To calibrate a welding robot's base axis, a fitter hangs a gauge on the turning part and pushes its 3 mm pin into a fixed mark on the base. Design the piece that carries this mark. It sits on a vertical flat about 42 mm wide; measure from a datum on the flat's centreline. The base offers two M5 threads at 13 mm either side and 6 mm up, and two pressed 5 mm dowels at 10 mm either side and 9 mm down, standing 9.5 mm out and placed within 0.02 mm. The gauge's pin enters square to the flat, on the centreline 6 mm up, and expects the mouth of its hole 11 mm out. The flat ends 17 mm below the datum, and a rotating rim passes 18 mm above it. The piece must return to the same place after removal. Yearly need: 500.

Position is the whole job, so the dowels locate the block and the screws only hold it. It is milled from 6061 flat bar, 40 x 32 x 11 mm, and painted. That leaves 2 mm to the rotating rim above and 1 mm to the end of the flat below.

The 11 mm thickness puts the gauge hole's mouth where the pin expects it. That hole is reamed to 3 mm, 6 mm deep. The left-hand dowel has a 5 mm hole, reamed right through, so the reamer runs clear, and the right-hand one a slot, milled through; the dowels end 1.5 mm below the front face. Hole and slot are held to the same 0.02 mm zone as the holes in the base, but with two round holes that would not ensure that the block goes on: the two spacings can still differ by 0.04 mm, and a 5 mm m6 dowel has at most 0.008 mm of play in a reamed H7 hole. So the slot is 5.03 mm high and 6 mm long, and points at the round hole. The round hole fixes the place and the slot the angle, and the play of both together moves the gauge hole only about 0.015 mm to either side, or 0.03 mm from one fitting to the next.

The M5 heads sink into counterbores 9.5 mm wide and 5 mm deep, flush with the face, so nothing stands in the gauge's way. Under each head 6 mm of metal remains.

The part in build123d (millimetres):

```python
"""Zero block, drawn lying on its back: the origin is the datum on the flat, y runs up the flat and z out of it.
FLAT_Y and ZERO_Z only tell where that datum lies on the robot."""

from typing import NamedTuple
from build123d import *

LEAD_IN = 0.5
PITCH = {3: 0.5, 4: 0.7, 5: 0.8, 6: 1.0, 8: 1.25, 10: 1.5, 12: 1.75}
CLEAR = {3: 3.4, 4: 4.5, 5: 5.5, 6: 6.6, 8: 9, 10: 11}
DOWEL_PLAY, DOWEL_TRAVEL = 0.03, 1  # of a dowel across and along its slot


def top(z, x=0, y=0):
    return Plane((x, y, z), (1, 0, 0), (0, 0, 1))


def near(y, x=0, z=0):
    return Plane((x, y, z), (1, 0, 0), (0, -1, 0))


class Holes(NamedTuple):
    """Round holes under a face. A tapped hole is drilled three pitches deeper than its thread; a seat is bored to H7 and has a lead-in."""
    face: Plane
    points: list
    d: float
    depth: float
    kind: str = "drilled"  # or tapped, reamed, flat, seat
    point: float = 0.36  # the depth of the drill's cone, in radii


class Pocket(NamedTuple):
    """All that is milled away inside an outline, from a height above a floor down to it."""
    floor: Plane
    outline: Sketch
    height: float


def upright(sketch):
    return Sketch([f if f.normal_at().Z > 0 else -f for f in sketch.faces()])


def rounded(w, h, r, x=0, y=0):
    with BuildSketch() as outline:
        with Locations((x, y)):
            RectangleRounded(w, h, r)
    return outline.sketch


def slot(travel, h, x=0, y=0):
    with BuildSketch() as outline:
        with Locations((x, y)):
            SlotCenterToCenter(travel, h)
    return outline.sketch


def shape(points, r=0):
    with BuildSketch() as outline:
        with BuildLine():
            FilletPolyline(*points, radius=r, close=True) if r else Polyline(*points, close=True)
        make_face()
    return upright(outline.sketch)


def raise_from(face, outline, height, taper=0, mode=Mode.ADD):
    extrude(face.location * outline, height, dir=face.z_dir, taper=taper, mode=mode)


def machine(*features):
    """Cuts holes and pockets into the part that is being built."""
    for f in features:
        if isinstance(f, Pocket):
            raise_from(f.floor, f.outline, f.height, mode=Mode.SUBTRACT)
            continue
        r = f.d / 2
        profile = [(0, 0), (r, 0), (r, -f.depth), (0, -f.depth)]
        if f.kind == "seat":
            profile[1:2] = [(r + LEAD_IN, 0), (r, -LEAD_IN)]
        elif f.kind == "tapped":
            core, deep = r - PITCH[f.d] / 2, f.depth + 3 * PITCH[f.d]
            profile = [(0, 0), (r, 0), (r, -f.depth), (core, -f.depth), (core, -deep), (0, -deep - f.point * core)]
        elif f.kind != "flat":
            profile = [(0, 0), (r, 0), (r, -f.depth), (0, -f.depth - f.point * r)]
        cutter = Solid.revolve((Plane.XZ.location * shape(profile)).face(), 360, Axis.Z)
        add([f.face.location * Pos(*p) * cutter for p in f.points], mode=Mode.SUBTRACT)


FLAT_Y = -98
ZERO_Z = 153
ZERO_BLOCK = (40, 32, 11)
ZERO_FACE = near(FLAT_Y, 0, ZERO_Z)
ZERO_THREADS = Holes(ZERO_FACE, [(-13, 6), (13, 6)], 5, 8.5, "tapped")
ZERO_DOWELS = Holes(ZERO_FACE, [(-10, -9), (10, -9)], 5, 8, "reamed")
ZERO_COUNTERBORES = Holes(top(ZERO_BLOCK[2]), ZERO_THREADS.points, 9.5, 5, "flat")
ZERO_HOLES = Holes(top(ZERO_BLOCK[2] - 5), ZERO_THREADS.points, CLEAR[5], 7)
ZERO_MARK = Holes(top(ZERO_BLOCK[2]), [(0, 6)], 3, 6, "reamed")  # takes the pin of the zero gauge
ZERO_DOWEL_HOLE = Holes(top(ZERO_BLOCK[2]), ZERO_DOWELS.points[:1], 5, 13, "reamed")  # fixes the place
ZERO_DOWEL_SLOT = Pocket(top(-1), slot(DOWEL_TRAVEL, ZERO_DOWELS.d + DOWEL_PLAY, *ZERO_DOWELS.points[1]), ZERO_BLOCK[2] + 2)  # fixes the angle; it points at the hole

with BuildPart() as block:
    raise_from(top(0), rounded(*ZERO_BLOCK[:2], 3), ZERO_BLOCK[2])
    machine(ZERO_COUNTERBORES, ZERO_HOLES, ZERO_MARK, ZERO_DOWEL_HOLE, ZERO_DOWEL_SLOT)

result = block.part
```
